Design the roller that drives a 100 mm wide flat belt carrying light bottles, for a machine that is wiped down daily and built 60 times a year. Two 6001 bearings, of 12 mm bore and 8 mm width, have their inner sides 120 mm apart; with the front one's inner side as zero, a toothed pulley of 12 mm bore sits from 132 to 155 mm, its set screw bears at 136 mm, and its belt runs at 147.5 mm. The motor gives up to 8 N m through that pulley, whose pitch diameter is 38.2 mm, and the flat belt needs a 58 mm roller that keeps it centred.

Drum and shaft are turned from one stainless bar, so there is no joint to slip or to trap dirt. The drum is 114 mm long, leaving 3 mm to each bearing, where 16 mm shoulders meet only the inner rings.

The middle 54 mm is 58 mm across. Over 30 mm at each side it tapers to 57.4 mm, and this crown draws the belt back to the centre.

The journals are 12.01 mm for a light press in the bearings. Beyond the rear one the shaft drops to 11.98 mm so that the pulley slides on. A flat 1 mm deep, from 131 to 141 mm, takes the set screw and keeps its burr out of the pulley's bore.

At 8 N m the toothed belt pulls 420 N, 23.5 mm from the bearing's centre. That bends the 12 mm shaft to about 58 MPa.

The part in build123d (millimetres):

```python
"""Drive roller."""

from build123d import *

CUT = Mode.SUBTRACT
BEAM_W = 120
DRUM_D = 58
END_T = 10
JOURNAL_D = 12.01
SEAT_L = 8
LEAD_IN = 0.5
SLIP_D = 11.98


def block(x0, x1, y0, y1, z0, z1, mode=Mode.ADD):
    with Locations((min(x0, x1), min(y0, y1), min(z0, z1))):
        Box(abs(x1 - x0), abs(y1 - y0), abs(z1 - z0), align=Align.MIN, mode=mode)


def turned(profile, mode=Mode.ADD):
    """Revolves (diameter, z) points about Z; a third number chamfers that corner."""
    with BuildSketch() as half:
        Polygon(*[(p[0] / 2, p[1]) for p in profile], align=None)
        for d, z, size in (p for p in profile if len(p) > 2):
            chamfer(half.vertices().sort_by_distance((d / 2, z))[0], size)
    revolve(Plane.XZ * half.sketch, Axis.Z, mode=mode)


DRUM_FLAT = (BEAM_W + END_T + 1, BEAM_W + END_T + 11, 5)  # from, to, distance from the axis

crown, end = 30, BEAM_W + END_T + 24
with BuildPart() as p:
    turned([(0, -9), (JOURNAL_D, -9, LEAD_IN), (JOURNAL_D, 0), (16, 0), (16, 3), (DRUM_D - 0.6, 3), (DRUM_D, 3 + crown), (DRUM_D, BEAM_W - 3 - crown), (DRUM_D - 0.6, BEAM_W - 3),
            (16, BEAM_W - 3), (16, BEAM_W), (JOURNAL_D, BEAM_W), (JOURNAL_D, BEAM_W + SEAT_L + 1), (SLIP_D, BEAM_W + END_T), (SLIP_D, end, LEAD_IN), (0, end)])
    block(-7, -DRUM_FLAT[2], -7, 7, *DRUM_FLAT[:2], CUT)

result = p.part
```
